An end stop is an M14 × 1 threaded cartridge that the fitter turns to set the stroke. Your part keeps it from turning or rattling afterwards. The blow, 1.2 kN, pushes the cartridge rearward, out of its seat, and must not load the lock's screw.

Measured from the cartridge's axis and the seat's floor: an M4 thread lies 14.6 mm to one side, in the same floor. At one of the two stops the seat is a recess 8 mm deep, 8.6 mm in radius round the cartridge and 6.3 mm round the screw, with straight sides between. Nothing may stand out of it. The cartridge goes through lock and seat in one pass with the screw slack, so the threads have to run on. Two are needed in each slide, 1200 a year.

A lock nut works by pulling the thread onto the flanks that carry the load. This lug does the same with a side screw. A rib, 2.5 mm wide and 1 mm high, stands on its underside between ring and screw. Tightening the M4 rocks the lug on the rib and lifts the ring, which draws the cartridge rearward onto the flanks that take the blow. Once tilted, the lug bears on the rib's edge nearer the screw, 11.5 mm from the cartridge's axis and 3.1 mm from the screw's, so about 0.27 of the screw's force reaches the thread.

The lug is threaded at a height of 8 mm, a whole number of 1 mm pitches, so the lock's thread continues that of the seat if both start at the same angle to the M4 hole, the lock's at that height and the seat's at its floor. Both are therefore thread-milled from a set angle; a tap would start anywhere. The outline keeps 0.3 mm clear of the recess, which leaves the ring only 1.3 mm thick outside the thread. Hence pre-hardened 42CrMo4, thread-milled while the bar still backs the ring, then milled out and nickel-plated. Tightening lifts the ring by the play of the threads, up to 0.18 mm at the axis and 0.3 mm at the far edge, so a lug 8 mm high would then stand out of the recess. The outer face is therefore milled 0.5 mm lower after threading, which leaves the lug 7.5 mm high and its far edge 0.2 mm inside. The counterbore's floor lies 4.3 mm below the recess's mouth, so the screw's 4 mm head stands 0.2 mm out of the lug but stays 0.3 mm inside the recess.

CAD program (build123d, mm):

```python
"""Cartridge lock. It rocks on its heel: the screw lifts the ring, which draws the cartridge onto the flanks that take the blow, as a lock nut does.

The cartridge's axis is x = z = 0. y = 0 is the recess's mouth, where the lock's thread starts, and y runs down to the seat's floor at y = 8.
"""

from math import acos, cos, radians, sin, tan
from build123d import *

CLEARANCE = {4: 4.5, 5: 5.5, 6: 6.6}
COUNTERBORE = {4: (7.5, 4.3), 5: (9, 5.3)}
DRILL_POINT = 140
EDGE = 0.3
CARTRIDGE_D = 14
LOCK_R = 8.3
LOCK_LOBE_R = 6
LOCK_REACH = 14.6
LOCK_T = 7
HEEL_X, HEEL_W, HEEL_H = 9, 2.5, 1  # a rib between ring and screw
LOCK_H = LOCK_T + HEEL_H  # height at threading: a whole number of pitches, so that the lock's thread runs on in its seat's if both start at the same angle
LOCK_SUNK = 0.5  # milled off the outer face after threading, so that the ring stays in the recess when the screw lifts it
UP = (Align.CENTER, Align.CENTER, Align.MIN)
Y = Vector(0, 1, 0)


def facing(origin, way, across=None):
    """A place whose z points along way."""
    way = Vector(way).normalized()
    if across is not None:
        across = Vector(across) - way * way.dot(Vector(across))
    return Plane(origin=origin, z_dir=way, x_dir=across).location


def point_length(d):
    return d / 2 / tan(radians(DRILL_POINT / 2))


def hole(spots, way, d, depth, lead=0, point=False):
    """Holes from spots along way, with a 45 degree lead-in and a flat floor or the drill's point."""
    with Locations(*[facing(spot, way) for spot in spots]):
        Cylinder(d / 2, depth, align=UP, mode=Mode.SUBTRACT)
        if lead:
            Cone(d / 2 + lead, d / 2, lead, align=UP, mode=Mode.SUBTRACT)
        if point:
            with Locations((0, 0, depth)):
                Cone(d / 2, 0, point_length(d), align=UP, mode=Mode.SUBTRACT)


def counterbored(spots, way, d, through):
    hole(spots, way, CLEARANCE[d], through)
    hole(spots, way, *COUNTERBORE[d])


def lock_section(stop=(0, 0), angle=0, play=0):
    big, small = LOCK_R + play, LOCK_LOBE_R + play
    lean = acos((big - small) / LOCK_REACH)
    a, b = (big * cos(lean), big * sin(lean)), (LOCK_REACH + small * cos(lean), small * sin(lean))
    with BuildSketch(Plane.XZ * Location(stop, angle), mode=Mode.PRIVATE) as section:
        with BuildLine():
            ThreePointArc(a, (-big, 0), (a[0], -a[1]))
            Line((a[0], -a[1]), (b[0], -b[1]))
            ThreePointArc((b[0], -b[1]), (LOCK_REACH + small, 0), b)
            Line(b, a)
        make_face()
    return section.sketch


with BuildPart() as lock:
    extrude(lock_section().moved(Pos(Y=LOCK_SUNK)), LOCK_H - LOCK_SUNK, dir=Y)
    chamfer(lock.faces().sort_by(Axis.Y)[0].edges(), EDGE)
    with Locations((HEEL_X, LOCK_T, 0)):
        Box(HEEL_X + LOCK_R, HEEL_H, 2 * LOCK_R, align=(Align.MAX, Align.MIN, Align.CENTER), mode=Mode.SUBTRACT)
    with Locations((HEEL_X + HEEL_W, LOCK_T, 0)):
        Box(LOCK_REACH, HEEL_H, 2 * LOCK_R, align=(Align.MIN, Align.MIN, Align.CENTER), mode=Mode.SUBTRACT)
    hole([(0, 0, 0)], Y, CARTRIDGE_D, LOCK_T)
    counterbored([(LOCK_REACH, 0, 0)], Y, 4, LOCK_T)

result = lock.part
```
